The front end of a lift screw needs a bearing block that ties two rails together. Thrust is 1.9 kN forward and 2.4 kN backward, 4.8 kN in a snatch. It stands in dirty water.

Datum: the screw's axis at the rails' front ends; "back" is toward the motor.
- Rails: inner faces 46 mm either side; M4 screws 6.25 back, 9 below and 5 above the axis.
- Chassis walls: inner faces 41 either side, tops 15 below. Deck 21 below; under its clearance holes lie two M4 threads, 26 either side, 4 back.
- Screw: 8 mm end; a 12 mm sleeve ends 24.5 back. Two thrust bearings 8 x 16 x 5, an M8 nut 5 high, a bush 8 x 10 x 5, a seal 12 x 22 x 6 and an end cap 22 x 4.
- The slider's notch, 29 wide, comes from 33 to 18 back.

One per machine, 150 machines a year.

Thrust comes both ways, so one web stands between the two bearings. It is 5.5 mm thick, from 14 to 19.5 mm back, and carries the bush. Sheared round the 16 mm bearing, it sees 4,800 / (π x 16.1 x 5.5) = 17 MPa.

That stack is longer than a beam needs to be. The beam is 12.5 mm thick, and a 27 mm boss holds the rest and reaches into the slider's notch, with 1 mm at each side. The seal closes the boss behind and the cap in front, so the grease stays clean.

The beam spans the rails. Bending is worst at the anchor holes, 26 mm out: 1,200 N x 20 mm gives about 50 MPa, and 100 in a snatch. 6061-T6 carries that.

A tongue 81.8 mm wide drops between the chassis walls and locates the block. Round reliefs of 5 mm clear its inner corners. Two long M4 screws pass down through the beam to the threads under the deck. All of it is milled, with the bores on one axis.

The model, in CadQuery:

```python
"""Bridge. Joins the rails' front ends, and takes the screw's thrust both ways in a sealed, greased boss. About the screw's axis: x to the left, y up, z forward from the beam's back face, which lies 12.5 mm behind the rails' front ends."""

from math import radians, tan
import cadquery as cq

BODY_Z1 = 103
TROUGH_Y = 41
LID_END_XS = (-202, 182)
LOW_Z = 118
LINK_T = 5
RAIL_Y = 46
RAIL_X1 = 186
RAIL_TOP = 129
BRIDGE_X, BRIDGE_Z0, BRIDGE_Z1, BRIDGE_SCREW_ZS = 173.5, 98.5, 133, (109, 123)
ANCHOR_Y = 26
ANCHORS = [(LID_END_XS[1], s * ANCHOR_Y) for s in (-1, 1)]
BRIDGE_BOSS_X, BRIDGE_BOSS_D, BRIDGE_WEB, BRIDGE_BUSH, BRIDGE_CAP = 155, 27, (166.5, 172), (8, 10, 5), (22, 4)
THRUST = (8, 16, 5)
NOSE_SEAL = (12, 22, 6)
PITCH = {1.6: 0.35, 2: 0.4, 2.5: 0.45, 3: 0.5, 4: 0.7, 5: 0.8, 6: 1, 8: 1.25}
CLEAR = {1.6: 1.8, 2: 2.4, 2.5: 2.9, 3: 3.4, 4: 4.5, 5: 5.5, 6: 6.6}
SIDES = (-1, 1)  # right, left


def turned(*profile):
    """A round piece about the z axis, from the (radius, height) corners of its section."""
    return cq.Workplane("XZ").polyline(profile).close().revolve(360, (0, 0), (0, 1))


def tapped(d, enters):
    """A blind tapped hole for a screw that enters so far: the thread, and the tap drill's run-on and point."""
    pitch = PITCH[d]
    core, thread = round(d - pitch + 0.001, 2 if d < 3 else 1) / 2, round(enters + 1.5 * pitch + 0.05, 1)
    drilled = round(thread + 1.5 * pitch + 0.1, 1)
    return turned((0, 0), (d / 2, 0), (d / 2, -thread), (core, -thread), (core, -drilled), (0, -drilled - core * tan(radians(20))))


THRUST_NUT_X = BRIDGE_WEB[1] + THRUST[2]

t, rest = RAIL_X1 - BRIDGE_X, BODY_Z1 - LOW_Z
low, top, crest = BRIDGE_Z0 - LOW_Z, RAIL_TOP - LOW_Z, BRIDGE_Z1 - LOW_Z
inner = TROUGH_Y - 0.1  # locates between the side walls

bridge = (
    cq.Workplane("XY")
    .polyline([
        (-RAIL_Y, rest), (-inner, rest), (-inner, low), (inner, low), (inner, rest), (RAIL_Y, rest),
        (RAIL_Y, top), (22, top), (10, crest), (-10, crest), (-22, top), (-RAIL_Y, top),
    ])
    .close()
    .extrude(t)
    .pushPoints([(s * inner, rest) for s in SIDES])
    .circle(5 / 2)
    .cutThruAll()  # corner reliefs
)

back = BRIDGE_BOSS_X - BRIDGE_X
bridge = bridge.union(cq.Workplane("XY", origin=(0, 0, back)).circle(BRIDGE_BOSS_D / 2).extrude(-back))

seal_r, thrust_r, bush_r, cap_r = NOSE_SEAL[1] / 2, (THRUST[1] + 0.1) / 2, BRIDGE_BUSH[1] / 2, BRIDGE_CAP[0] / 2
web0, web1 = (x - BRIDGE_X for x in BRIDGE_WEB)
socket = THRUST_NUT_X - BRIDGE_X
bridge = bridge.cut(turned(
    (0, back),
    (seal_r + 0.4, back), (seal_r, back + 0.4), (seal_r, back + NOSE_SEAL[2]),
    (thrust_r, back + NOSE_SEAL[2]), (thrust_r, web0),
    (bush_r, web0), (bush_r, web1),
    (thrust_r, web1), (thrust_r, socket),
    (cap_r - 1, socket), (cap_r - 1, t - BRIDGE_CAP[1]),  # room for the nut's socket
    (cap_r, t - BRIDGE_CAP[1]), (cap_r, t - 0.4), (cap_r + 0.4, t),
    (0, t),
))

screw_hole = tapped(4, 12 - LINK_T)
for s in SIDES:
    for z in BRIDGE_SCREW_ZS:
        bridge = bridge.cut(screw_hole.rotate((0, 0, 0), (0, 1, 0), s * 90).translate((s * RAIL_Y, z - LOW_Z, t / 2)))

bridge = bridge.cut(
    cq.Workplane("XZ", origin=(0, top, 0))
    .pushPoints([(y, x - BRIDGE_X) for x, y in ANCHORS])
    .circle(CLEAR[4] / 2)
    .extrude(RAIL_TOP - BRIDGE_Z0)
)

result = bridge
```
